A servo motor lies across an open pocket in a robot's forearm, and its rear end and plugs need shielding from weld spatter and knocks; 480 guards a year. Measured along the motor from its mounting face, the 100 mm square body ends at 165 mm and a round cap at 200 mm; plugs stick out behind the axis to 110 mm, and the front side, 50 mm ahead of the axis, has M5 threads at 85 and 150 mm, level with the axis. The guard must stay within 236 mm to keep inside the forearm's outline, and beside the front side it must avoid the casting, more than 59 mm below the axis out to 90 mm, and cables, more than 50 mm above it out to 180 mm.

The threads on the motor's top hold cable clips, and the casting shuts off one of the two underneath. That leaves the front side for the fixing, while the end and the plugs need the cover. So one strip of sheet lies flat on that side, turns the corner and runs back across the motor's end.

The end wall stands at 210 mm, 10 mm clear of the cap, and its outer face is 24.5 mm inside the forearm's side. The forearm's rounded underside lies at most 67 mm below the axis at this wall, and only 54 mm at the wall's edge behind the plugs. A wall reaching 100 mm below the axis would hang out by over 30 mm and could catch. So the whole lower edge is 50 mm below the axis, level with the motor's underside, which still covers the motor's end and the plugs. The wall reaches 116 mm behind the axis, past the plugs. The corner is made as two 45° bends, which gives a blunt edge to anything that brushes it.

Beside the motor the strip lies between 50 mm below and 48 mm above the axis, so it misses the casting and the cables. Its lower edge runs straight on from the end wall's, and only its top is cut back. The end wall keeps the full height of 125 mm.

It carries no load but knocks, so 1.5 mm DC01 is enough. It is laser-cut, bent and powder coated, and two M5 screws free it for access to the plugs.

The part in FreeCAD (millimetres):

```python
"""J5 motor guard.

Drawn in the forearm's frame: X forward, Y along the motor toward its rear end, Z up.
The motor's mounting face is at Y = -128, and its axis at X = 871.8, Z = -35.
"""

import math
import FreeCAD as App
import Part
from FreeCAD import Vector

FORE = Vector(1, 0, 0)
UP = Vector(0, 0, 1)

FOREARM_LENGTH = 1205
MOTOR_SIDE = 100
BELT_CENTRES = 335
BELT_SLOPE = 6
J5_MOTOR_Y = -128
J5_MOTOR_X = FOREARM_LENGTH - BELT_CENTRES * math.cos(math.radians(BELT_SLOPE))
J5_MOTOR_Z = -BELT_CENTRES * math.sin(math.radians(BELT_SLOPE))

THICKNESS = 1.5
BEND_RADIUS = 2
J5_GUARD = [(J5_MOTOR_X - 116, 82), (J5_MOTOR_X + 34, 82), (J5_MOTOR_X + 50, 66), (J5_MOTOR_X + 50, -56)]
BOLT_CLEARANCE = 5.5  # M5


def bent(path, thickness, radius, z0, z1):
    """Sheet bent along its line, from z0 to z1 wide.

    The line is that of its underside, with the metal to the left; all bends turn right.
    """
    spots = [Vector(x, y, z0) for x, y in path]
    ways = [(b - a).normalize() for a, b in zip(spots, spots[1:])]
    first, final = UP.cross(ways[0]) * thickness, UP.cross(ways[-1]) * thickness

    def side(start, end, offset):
        edges, last = [], start
        for at, a, b in zip(spots[1:-1], ways, ways[1:]):
            left_a, left_b = UP.cross(a), UP.cross(b)
            centre = at - (left_a + left_b) * (radius / (1 + a.dot(b)))
            p1, p2, p3 = [centre + n * (radius + offset)
                          for n in (left_a, (left_a + left_b).normalize(), left_b)]
            edges.append(Part.LineSegment(last, p1).toShape())
            edges.append(Part.Arc(p1, p2, p3).toShape())
            last = p3
        edges.append(Part.LineSegment(last, end).toShape())
        return edges

    under = side(spots[0], spots[-1], 0)
    over = side(spots[0] + first, spots[-1] + final, thickness)
    far_end = Part.LineSegment(spots[-1], spots[-1] + final).toShape()
    near_end = Part.LineSegment(spots[0] + first, spots[0]).toShape()
    wire = Part.Wire(under + [far_end] + over[::-1] + [near_end])
    return Part.Face(wire).extrude(Vector(0, 0, z1 - z0))


# level with the motor's underside, inside the forearm's outline
guard = bent(J5_GUARD, THICKNESS, BEND_RADIUS, J5_MOTOR_Z - MOTOR_SIDE / 2, J5_MOTOR_Z + 75)

# clears the cables
opening = Part.makeBox(15, 128, 42, Vector(J5_MOTOR_X + 45, -70, J5_MOTOR_Z + 48))
opening = opening.makeFillet(6, [e for e in opening.Edges if e.BoundBox.XLength > 14])

holes = [Part.makeCylinder(BOLT_CLEARANCE / 2, THICKNESS + 2,
                           Vector(J5_MOTOR_X + MOTOR_SIDE / 2 - 1, J5_MOTOR_Y + along, J5_MOTOR_Z), FORE)
         for along in (85, 150)]

guard = guard.cut([opening] + holes)

result = guard
Part.show(result)
```
